The last pinion of a slow gear motor drives the output wheel: 30 teeth, module 0.5, 20°, profile shift -0.4, 10 mm away. It turns with grease on a fixed 2 mm pin, at up to 30 rpm either way, in 6.5 mm of axial room with about 0.2 mm to be left as play. A wheel with a 3.8 mm bore, 1.8 mm wide, is fixed to it 0.3 mm above its lower end and brings 0.13 N m running and 0.62 N m in a jam; the output wheel spans 2.5 to 5 mm above that end. The yearly need is 100,000.

At 10 mm centres and module 0.5 the pinion gets 40 - 30 = 10 teeth. So few teeth would be undercut at the root. A shift of +0.4 nearly removes that, since 10 teeth need (17 - 10) / 17 = 0.41, and it matches the wheel's -0.4.

The running tooth load is about 50 N on 2.5 mm of width, which puts about 1,000 MPa on the flanks. Tempered steel endures some 750, so the pinion is turned and hobbed from 16MnCr5 and case hardened, good for about 1,400.

It is 6.3 mm long. A 2.1 mm spigot, 3.83 mm across, is ground after hardening and pressed through the fixed wheel, which stops on the tooth ends. Teeth fill the remaining 4.2 mm. The bore is 2.1 mm, so 0.1 mm of play covers both quench distortion and the squeeze of the press fit. About 1 mm of steel remains between bore and tooth root.

CAD program (CadQuery, mm):

```python
"""Fifth pinion."""

import math
import cadquery as cq


def polar(radius, angle, about=(0, 0)):
    return (about[0] + radius * math.cos(math.radians(angle)), about[1] + radius * math.sin(math.radians(angle)))


PRESS = 0.03  # a shaft over its hole
END_PLAY = 0.2
CLEAR = 0.1
EDGE = 0.15  # lead-in on small round pieces
CASE_H = 10
FRONT_T, REAR_T = 1.5, 1.2
ROOM_H = CASE_H - FRONT_T - REAR_T
PRESSURE_ANGLE = 20
TOOTH_DEPTH, ROOT_ROUND = 2.25, 0.3  # in modules
THINNING = 0.02  # off each tooth, for backlash


def tip_d(module, teeth, shift):
    return module * (teeth + 2 + 2 * shift)


THICK_PIN = 2
SPIGOT_PROUD = 0.3  # the spigot's end is the cluster's thrust face
LARGE_SEAT = 3.8
WHEEL_WIDTH = 1.8
STACK_ROOM = ROOM_H - END_PLAY
SHORT_SLEEVE_L = 0.8
LENGTH = STACK_ROOM - SHORT_SLEEVE_L
BORE = THICK_PIN + CLEAR  # hardened: its bore has play for the quench


def tooth_outline(module, teeth, shift):
    """Involute spur teeth, the first one on +x."""
    pressure = math.radians(PRESSURE_ANGLE)
    pitch_r = module * teeth / 2
    base_r = pitch_r * math.cos(pressure)
    tip_r = tip_d(module, teeth, shift) / 2
    root_r = tip_r - TOOTH_DEPTH * module
    foot_r = root_r + ROOT_ROUND * module
    start_r = max(base_r, foot_r)
    middle_r = (start_r + tip_r) / 2
    thickness = module * (math.pi / 2 + 2 * shift * math.tan(pressure)) - THINNING
    step = 360 / teeth

    def flank(radius, tooth, side):
        roll = math.acos(min(base_r / radius, 1))
        half = thickness / (2 * pitch_r) + math.tan(pressure) - pressure - math.tan(roll) + roll
        return polar(radius, tooth * step + side * math.degrees(half))

    outline = cq.Workplane("XY").moveTo(*flank(foot_r, 0, -1))
    for tooth in range(teeth):
        if foot_r < base_r:
            outline = outline.lineTo(*flank(base_r, tooth, -1))
        outline = (
            outline
            .threePointArc(flank(middle_r, tooth, -1), flank(tip_r, tooth, -1))
            .threePointArc(polar(tip_r, tooth * step), flank(tip_r, tooth, 1))
            .threePointArc(flank(middle_r, tooth, 1), flank(start_r, tooth, 1))
        )
        if foot_r < base_r:
            outline = outline.lineTo(*flank(foot_r, tooth, 1))
        outline = outline.threePointArc(polar(root_r, (tooth + 0.5) * step), flank(foot_r, tooth + 1, -1))
    return outline.close()


spigot_l = SPIGOT_PROUD + WHEEL_WIDTH
teeth = (
    tooth_outline(module=0.5, teeth=10, shift=0.4)
    .extrude(LENGTH - spigot_l)
    .translate((0, 0, spigot_l))
)

result = (
    cq.Workplane("XY")
    .circle((LARGE_SEAT + PRESS) / 2)
    .extrude(spigot_l)
    .faces("<Z").edges().chamfer(EDGE)
    .union(teeth)
    .faces("<Z").workplane(origin=(0, 0, 0))
    .cskHole(BORE, BORE + 2 * EDGE, 90)
)
```
